A welding torch's cable, 22 mm thick, runs down through a robot's wrist, where a reducer's hollow input spins round it at up to 2,250 rpm. A fixed guard must keep the two apart. Depths are below the step in the wrist's bore.

- Wrist: a 38 mm bore, 7 mm long, above the step; a 43 mm recess, 2 mm deep, below it. A grease seal closes the recess from beneath, after the guard is in.
- Spinning input: 32 mm bore, from 2.5 to 47.7 mm deep. It must be covered to its end.
- Reducer's output: 32 mm bore, from 48 to 52 mm deep. It turns with the tool flange.
- Tool flange: its 32 mm bore starts at 52 mm and turns too.
- A ribbed conduit, 28.3 mm over its soft ribs, pushes 12 mm into the guard from above and must stay there.
- 300 a year.

Everything happens between the 22 mm cable and a 32 mm spinning bore. I make the guard 31.4 mm outside, 0.3 mm clear all round, and 28 mm inside, which squeezes the conduit's ribs by 0.3 mm and holds it. That leaves a 1.7 mm wall.

Aluminium 6061-T6 turns cleanly at that thickness and stays straight, which the small gap needs. The liner is turned from tube in two chuckings.

It is held only at the top, by a 38.08 mm press fit in the 38 mm bore. A 42 mm collar, 1.5 mm thick, stops against the step as the liner is pressed in from below, and leaves 0.5 mm to the seal. The tube reaches 49 mm down: 1.3 mm past the spinning input, 1 mm into the reducer's output, again 0.3 mm clear all round, and 3 mm short of the tool flange. The upper mouth is chamfered for the conduit. The lower mouth's inner edge is rounded by 0.5 mm, as the cable can rub on it and a sharp edge could cut its jacket.

The model, in build123d:

```python
"""Wrist liner. z = 0 is the step in the wrist's bore, and z points up. WRIST_TOP, SPIGOT_END and LINER_END are heights from the wrist's centre, 80 mm above the step."""

from typing import NamedTuple
from build123d import *

ADD, CUT = Mode.ADD, Mode.SUBTRACT
WAYS = {"+X": (1, 0, 0), "-X": (-1, 0, 0), "+Y": (0, 1, 0), "-Y": (0, -1, 0), "+Z": (0, 0, 1), "-Z": (0, 0, -1)}


def facing(way, x=0, y=0, z=0):
    """A plane at x, y, z that looks along way. On upright planes its own y points up."""
    return Plane((x, y, z), WAYS[{"+X": "+Y", "-X": "-Y", "+Y": "-X"}.get(way, "+X")], WAYS[way])


class Seat(NamedTuple):
    """A machined round that is sunk depth into face."""

    face: Plane
    d: float
    depth: float

    @property
    def step(self):
        """The step at its mouth for an O-ring, which the flange squeezes by a fifth."""
        return Seat(self.face, self.d + 2 * ORING_ROOM, 0.8 * ORING_CORD)


class Reducer(NamedTuple):
    """A reducer with its own output bearing and lip seal. Its flange seats on z = 0 and its output looks up."""

    od: int
    flange: int
    pilot: int
    depth: int
    nose: int
    nose_z: int
    output: int
    output_z: int
    input: int
    bore: int


LEAD_IN = 0.5
HARD_PRESS = 0.08
ORING_CORD, ORING_ROOM = 1.5, 2  # the cord, and the width of its step
J6_GEARING = Reducer(90, 4, 70, 17, 72, 8, 62, 11, 38, 32)  # flat hollow strain wave, size 20
WRIST_TOP = -73
WRIST_BORE = 38
SPIGOT_END = -111
GEAR_ROOM = Seat(facing("-Z", z=SPIGOT_END), 84, 24)
J6_SEAL = Seat(GEAR_ROOM.face.offset(-GEAR_ROOM.depth), 50, 5)  # lip seal 38 x 50 x 5: it runs on the reducer's ground input sleeve, and shuts the gear room off from the torch's bore
LINER_BORE, LINER_COLLAR, LINER_GAP, LINER_END = 28, (42, 1.5), 0.3, -129  # keeps the torch cable off the reducer's input
LINER_RECESS = Seat(J6_SEAL.face.offset(-J6_SEAL.depth), LINER_COLLAR[0] + 1, LINER_COLLAR[1] + 0.5)
LINER_SEAT = Seat(LINER_RECESS.face.offset(-LINER_RECESS.depth), WRIST_BORE, WRIST_TOP - LINER_RECESS.face.origin.Z - LINER_RECESS.depth)


def outline(points, corner=0):
    turning = sum(a[0] * b[1] - a[1] * b[0] for a, b in zip(points, [*points[1:], points[0]]))
    with BuildSketch() as sketch:
        Polygon(*(points if turning > 0 else points[::-1]), align=None)
        if corner:
            fillet(sketch.vertices(), corner)
    return sketch.sketch


def turned(profile, plane=Plane.XY, mode=ADD):
    """Revolves a profile of (diameter, height) about the normal of a plane."""
    section = Plane(plane.origin, plane.x_dir, -plane.y_dir) * outline([(d / 2, z) for d, z in profile])
    revolve(section, Axis(plane.origin, plane.z_dir), mode=mode)


def bored(seat, lead_in=LEAD_IN):
    mouth = [(seat.d + 2 * lead_in, 0), (seat.d, -lead_in)] if lead_in else [(seat.d, 0)]
    turned([(0, 0), *mouth, (seat.d, -seat.depth), (0, -seat.depth)], seat.face, CUT)


C = LEAD_IN
LINER_D, LINER_LOW = J6_GEARING.bore - 2 * LINER_GAP, LINER_END - LINER_SEAT.face.origin.Z
LINER_PROFILE = [(LINER_D - 2 * C, LINER_LOW), (LINER_D, LINER_LOW + C), (LINER_D, -LINER_COLLAR[1]), (LINER_COLLAR[0], -LINER_COLLAR[1]), (LINER_COLLAR[0], 0),
                 (WRIST_BORE + HARD_PRESS, 0), (WRIST_BORE + HARD_PRESS, LINER_SEAT.depth - LEAD_IN), (WRIST_BORE + HARD_PRESS - 2 * LEAD_IN, LINER_SEAT.depth)]


def hollow(profile, bore):
    """Closes an outer profile along a bore."""
    return [(bore, profile[0][1]), *profile, (bore, profile[-1][1])]


with BuildPart() as liner:
    turned(hollow(LINER_PROFILE, LINER_BORE))
    bored(Seat(facing("+Z", z=LINER_SEAT.depth), LINER_BORE, 1))
    fillet(liner.edges().group_by(Axis.Z)[0].sort_by(SortBy.RADIUS)[0], 0.5)  # the cable can rub on the lower mouth

result = liner.part
```
